We need the sheet for the main length of a servo motor's stator, 21 mm of stack. An eight-pole rotor, 33.2 mm across its band, turns inside at up to 4,500 rpm and puts a sinusoidal field of about 0.9 T peak in the gap.

Twelve coils of 88 turns, wire 0.44 mm over enamel, are wound in place by a needle that needs a 1.5 mm lane. The core can't be bent or closed afterwards.

Resin surrounds the stack, 60 mm square, with corner recesses whose walls lie 19.6 mm from the axis and meet in a 5.3 mm radius. Leave it at least 1.2 mm of skin. From the axis, x right and y up:

- M3 screws in 3.6 mm passages, radius 31, at 58.5° and every 90°
- power contacts from x = −11 to −1, undersides at y = 28.9; keep 1.2 mm away
- a 2 mm earth pin at (−16, 26.3)

We need 2.52 million a year.

Eight poles at 4,500 rpm make the field alternate at 300 Hz, so the core is stacked from thin electrical steel, M400-50A at 0.5 mm. Since nothing may be closed after winding, each sheet is a whole ring, stamped from strip.

The bore is 34 mm, a gap of 0.4 to the rotor. Twelve teeth, 4.2 mm wide, carry about 1.6 T. Their shoes leave 2 mm mouths for the needle, and the slots are 7.1 mm deep for fifteen turns side by side.

The outside follows the resin 1.7 mm further in and so fills the square. Notches clear the four screws. Under the contacts the edge drops 0.9 mm, to 27.4 from the axis, which leaves 1.5 mm of resin. The yoke is thinnest there, 2.2 mm, still more than half a tooth. The earth pin's 2 mm hole lies in a corner, outside the main flux path.

The model, in CadQuery:

```python
"""Stator lamination."""

import math
import cadquery as cq

FRAME = 60
SCALLOP = 19.6
SCALLOP_R = 5.3
TIE_CIRCLE = 62
TIE_ANGLE = 31.5
TEETH = 12
SHEET = 0.5
CORE_SKIN, TIE_NOTCH, CORE_CORNER_R = 1.7, 3.1, 0.6  # resin over the core, which fills the square frame
CORE_DIP, CORE_DIP_X = 0.9, (1, -13)  # under the power contacts
BORE_D, TOOTH_W, SHOE_U, YOKE_U, SLOT_MOUTH = 34, 4.2, 18.1, 25.2, 2
SLOT_R, SLOT_BACK_R, SHOE_TIP_R = 0.35, 15, 0.2
EARTH_PIN = (-16, 26.3)
EARTH_PIN_D = 2
HALF = FRAME / 2
HALF_PITCH = 180 / TEETH
TIE_ANGLES = [90 - TIE_ANGLE + 90 * k for k in range(4)]


def polar(radius, angle):
    return radius * math.cos(math.radians(angle)), radius * math.sin(math.radians(angle))


def on_circle(diameter, angles):
    return [polar(diameter / 2, a) for a in angles]


def lean(depth, draft):
    return depth * math.tan(math.radians(draft))


TIE_SPOTS = on_circle(TIE_CIRCLE, TIE_ANGLES)


def rounded(corners):
    """A closed outline through (x, y, radius) corners."""
    outline = cq.Workplane("XY")
    points = [cq.Vector(x, y, 0) for x, y, _ in corners]
    for i, (_, _, r) in enumerate(corners):
        corner = points[i]
        back = (points[i - 1] - corner).normalized()
        ahead = (points[(i + 1) % len(points)] - corner).normalized()
        half_angle = back.getAngle(ahead) / 2
        setback = r / math.tan(half_angle)
        start, end = corner + back * setback, corner + ahead * setback
        middle = corner + (back + ahead).normalized() * (r / math.sin(half_angle) - r)
        outline = outline.lineTo(start.x, start.y) if i else outline.moveTo(start.x, start.y)
        outline = outline.threePointArc((middle.x, middle.y), (end.x, end.y))
    return outline.close()


def fourfold(corners):
    """The corners of one quadrant, repeated round the axis."""
    quarters = [corners]
    for _ in range(3):
        quarters.append([(-y, x, r) for x, y, r in quarters[-1]])
    return [corner for quarter in quarters for corner in quarter]


def across_slot(u, v, radius):
    """A corner of the tooth on the x axis, mirrored onto the next tooth."""
    return (*polar(math.hypot(u, v), 360 / TEETH - math.degrees(math.atan2(v, u))), radius)


def shoe_tip(depth=0):
    """The corner of a tooth's shoe, or the point of the slot's mouth that far nearer the axis."""
    u = SHOE_U - depth
    return u, lean(u, HALF_PITCH) - SLOT_MOUTH / 2 / math.cos(math.radians(HALF_PITCH))


def slot_wall(inset, near):
    """The corners of the slot between the tooth on the x axis and the next, or of a line that far inside it; near: its corners at the shoe."""
    yoke = YOKE_U - inset
    side = [*near, (yoke, TOOTH_W / 2 + inset, SLOT_R - inset)]
    return [*side, (yoke, lean(yoke, HALF_PITCH), SLOT_BACK_R - inset), *(across_slot(*corner) for corner in reversed(side))]


def slot_outline():
    """One slot, open to the bore."""
    return rounded(slot_wall(0, [(*shoe_tip(3), SHOE_TIP_R), (*shoe_tip(), SHOE_TIP_R), (SHOE_U, TOOTH_W / 2, SLOT_R)]))


def core_outline():
    """The body's outline less its skin, notched for the tie screws and lowered under the power contacts."""
    half, wall, r, (right, left) = HALF - CORE_SKIN, SCALLOP - CORE_SKIN, CORE_CORNER_R, CORE_DIP_X
    notch_x, notch_y = (size - TIE_NOTCH for size in TIE_SPOTS[0])
    bevel = wall + (2 - math.sqrt(2)) * (SCALLOP_R + CORE_SKIN)  # keeps the yoke whole behind the scallop
    quarter = [(half, wall, r), (bevel, wall, r), (wall, bevel, r), (wall, notch_y, r), (notch_x, notch_y, TIE_NOTCH - 0.6), (notch_x, half, r)]
    dip = [(right + CORE_DIP, half, r), (right, half - CORE_DIP, r), (left, half - CORE_DIP, r), (left - CORE_DIP, half, r)]
    return rounded([*quarter, *dip, *fourfold(quarter)[len(quarter):]])


slot = slot_outline().extrude(SHEET)

sheet = (
    core_outline().extrude(SHEET)
    .cut(cq.Workplane("XY").circle(BORE_D / 2).extrude(SHEET))
    .cut(cq.Workplane("XY").center(*EARTH_PIN).circle(EARTH_PIN_D / 2).extrude(SHEET))
)
for k in range(TEETH):
    sheet = sheet.cut(slot.rotate((0, 0, 0), (0, 0, 1), 360 / TEETH * k))

result = sheet
```
